This upright carries the hinges of a framed cupboard door, 419 wide and 516 high. The same part must suit left and right doors.

Datum: the hung edge, the door's front face, mid-height.

- Two cup hinges need 35 mm bores, 12.5 deep from behind, centred 23.5 in, 168 above and below the middle. Their 3.5 × 16 screws stand 29.5 in, 24 above and below each centre, and reach 13.4 into the wood.
- Rails 65 high and 18 thick meet the inner edge, 65 in, at top and bottom. Their tenons are 5.9 thick, 20 long and 55 high, flush with the door's ends, 6 behind the front.
- A loose panel with a 5.8 tongue enters the inner edge by 8.5, 6 behind the front, and needs 1.5 more to swell.
- 100 N may hang on the handle, 386 from the hung edge.
- 1000 a year.

Symmetry about mid-height gives both hands from one part: turned end for end, it hangs the other door. It is planed pine, 65 × 18.

A groove 6 wide and 10 deep runs the full length for the panel. At each end it deepens to 20 for the tenon, over the 55 of its height, then runs out with the 60 mm cutter's radius. That leaves 6 of wood on both sides of the joint.

The 100 N puts about 100 × 331 / 2 = 16,600 N·mm on each joint. Over two glued faces of 55 × 20 that is about 0.8 N/mm² at the corners, which glued pine should bear.

The hinge bores leave 5.5 in front and pass the tenon slots by nearly 15. Screw pilots are 14 deep, so the face stays whole. Its edges have a 2 mm chamfer, under grey lacquer.

The part in OpenSCAD (millimetres):

```openscad
// Panel hinge stile.
//
// x = 0 is the middle of its width, so the hung edge is x = -32.5; y = 0 is the door's front face, z = 0 mid-height.

$fn = 96;

FLOOR_Z = 103;
WORKTOP_Z = 860;
T = 18;  // boards and fronts
FRAME_W = 65;  // posts, rails and stiles
EASE = 2;  // chamfer on the edges that show
MOULD_H = 90;
GAP = 3;
DRAWER_H = 124;
DRAWER_Z = WORKTOP_Z - T - MOULD_H - GAP - DRAWER_H;
PANEL_DOOR_H = DRAWER_Z - FLOOR_Z - 2 * GAP;
LIP = T / 3;
GROOVE = 10;
TENON_L = 20;
SLOTTER_D = 60;
CUP_D = 35;
CUP_BORE = 12.5;
CUP_Z = 26.5;
CUP_SY = 48;
CUP_SZ = 6;
CUP_FLANGE = 1.2;
HINGE_HOLE = 4.2;
HINGE_IN = 90;
SCREW_D = 3.5;
SCREW_L = 16;
PILOT = 2.3;
CUP_HEAD = CUP_FLANGE + SCREW_D - HINGE_HOLE / 2;
HANDS = [-1, 1];
eps = 0.01;

function hinge_zs(door_h) = [for (s = HANDS) s * (door_h / 2 - HINGE_IN)];

module eased_board(height) {
    hull() {
        translate([-FRAME_W / 2, EASE, -height / 2])
            cube([FRAME_W, T - EASE, height]);
        translate([-FRAME_W / 2 + EASE, 0, -height / 2 + EASE])
            cube([FRAME_W - 2 * EASE, T, height - 2 * EASE]);
    }
}

module slot(length, d, depth) {
    hull()
        for (s = HANDS)
            translate([0, 0, s * (length - d) / 2])
                rotate([-90, 0, 0])
                    cylinder(d = d, h = depth);
}

// The inner edge is toward +x: grooved for a panel, and slotted for the tenons.
module stile(height) {
    difference() {
        eased_board(height);

        // groove
        translate([FRAME_W / 2 - GROOVE, LIP, -height / 2 - eps])
            cube([GROOVE + eps, LIP, height + 2 * eps]);

        // slots
        for (s = HANDS)
            translate([(FRAME_W + SLOTTER_D) / 2 - TENON_L, LIP, s * height / 2])
                slot(2 * (FRAME_W - GROOVE) + SLOTTER_D, SLOTTER_D, LIP);
    }
}

// bored from the back face
module back_hole(x, z, d, depth) {
    translate([x, T - depth, z])
        rotate([-90, 0, 0])
            cylinder(d = d, h = depth + eps);
}

height = PANEL_DOOR_H;

x = CUP_Z - GAP - FRAME_W / 2;

difference() {
    stile(height);

    for (z = hinge_zs(height)) {
        back_hole(x, z, CUP_D, CUP_BORE);
        for (s = HANDS)
            back_hole(x + CUP_SZ, z + s * CUP_SY / 2, PILOT, round(SCREW_L - CUP_HEAD + 1));
    }
}
```
